The last wheel of a gearbox turns the shaft whose pinion drives a rack. Take the shaft's shoulder as datum, z running away from it.

- Torque 7.4 N m, either way, at about 11 r/min.
- Shaft: 12.02 mm seat, 11 mm long, beyond a 15 mm shoulder. A key 4 mm wide and 8 mm long lies from z 1.5 to 9.5, its top 7.5 mm from the axis.
- Driving pinion: 14 teeth, module 0.8, profile shift +0.3, 22.4 mm away, toothed from z 1.2 to 12. Ratio 3.
- On the pinion's shaft a 12 mm washer may reach z 1.2, and another wheel starts at z 12.
- Grease lubrication.
- 3,000 a year.

Ratio 3 on a 14-tooth pinion means 42 teeth. A shift of −0.3 balances the pinion's and keeps the 22.4 mm centre distance.

The tooth force is 7.4 N m / 16.8 mm = 443 N. On a 9 mm face, with a form factor of 0.35, that is 443 / (9 × 0.8 × 0.35) = 176 MPa. Case-hardened 16MnCr5 carries it with a good margin and resists wear against a hard pinion. The blank is turned from bar and hobbed.

The tips reach 17.4 mm from the axis, but the neighbour's washer comes to within 16.4 mm. A 2 mm hub, 19 mm across, therefore lifts the teeth clear of it. They end at z 11, 1 mm short of the next wheel.

The 12 mm bore presses on by 0.02 mm. The keyway reaches 7.8 mm from the axis, 0.3 mm above the key, so the key drives on its sides and can't push the wheel off centre.

The model, in FreeCAD:

```python
"""Final wheel."""

import FreeCAD as App
import Part
from FreeCAD import Vector
from math import acos, cos, degrees, pi, radians, sin, tan


def polar(radius, angle):
    return Vector(radius * cos(radians(angle)), radius * sin(radians(angle)), 0)


LEAD_IN = 0.3
PRESSURE_ANGLE = 20
MODULE, TEETH = 0.8, 42
SHIFT, BACKLASH = -0.3, 0.05  # shift in modules
WHEEL_AT = (60.5, 69.5)
WHEEL_BORE = 12
HUB_D, HUB_AT = 19, 58.5  # of the final wheel
KEY_W = 4
KEYWAY_TOP = 7.8

pitch_d = MODULE * TEETH
tip_d = pitch_d + 2 * MODULE * (1 + SHIFT)
root_d = tip_d - 4.5 * MODULE
start, end = [z - HUB_AT for z in WHEEL_AT]
Z = Vector(0, 0, 1)


def section(points):
    """The half section of a turned piece from its (diameter, z) outline."""
    corners = [Vector(d / 2, 0, z) for d, z in points]
    return Part.Face(Part.makePolygon(corners + corners[:1]))


def tooth_gap(z):
    """One gap of the gear in the plane at z, centred on +x."""
    alpha = radians(PRESSURE_ANGLE)
    base = pitch_d / 2 * cos(alpha)
    half_tooth = (pi / 2 + 2 * SHIFT * tan(alpha)) / TEETH - BACKLASH / pitch_d + tan(alpha) - alpha
    low, high = root_d / 2 + 0.22 * MODULE, tip_d / 2 + 0.1 * MODULE

    def flank(radius, side):
        roll = acos(min(base / radius, 1))
        return polar(radius, side * degrees(pi / TEETH - half_tooth + tan(roll) - roll))

    def flank_edge(side):
        curve = Part.BSplineCurve()
        curve.interpolate([flank(low + (high - low) * k / 6, side) for k in range(7)])
        return curve.toShape()

    gap = Part.Face(Part.Wire([
        flank_edge(-1),
        Part.Arc(flank(high, -1), Vector(high, 0, 0), flank(high, 1)).toShape(),
        flank_edge(1),
        Part.Arc(flank(low, 1), Vector(root_d / 2, 0, 0), flank(low, -1)).toShape(),
    ]))
    return gap.translated(Vector(0, 0, z))


# every standing corner is chamfered
blank = section([
    (HUB_D - 2 * LEAD_IN, 0),
    (HUB_D, LEAD_IN),
    (HUB_D, start),
    (tip_d - 2 * LEAD_IN, start),
    (tip_d, start + LEAD_IN),
    (tip_d, end - LEAD_IN),
    (tip_d - 2 * LEAD_IN, end),
    (WHEEL_BORE + 2 * LEAD_IN, end),
    (WHEEL_BORE, end - LEAD_IN),
    (WHEEL_BORE, LEAD_IN),
    (WHEEL_BORE + 2 * LEAD_IN, 0),
]).revolve(Vector(0, 0, 0), Z, 360)
# the seam goes into a tooth gap and the keyway
blank = blank.rotated(Vector(0, 0, 0), Z, 180 / TEETH)

# a tooth stands on +x
gap = tooth_gap(start).extrude(Vector(0, 0, end - start))
gaps = [gap.rotated(Vector(0, 0, 0), Z, (k + 0.5) * 360 / TEETH) for k in range(TEETH)]
gear = blank.cut(gaps)

keyway = Part.makeBox(KEYWAY_TOP, KEY_W, end, Vector(0, -KEY_W / 2, 0))
result = gear.cut(keyway)
Part.show(result)
```
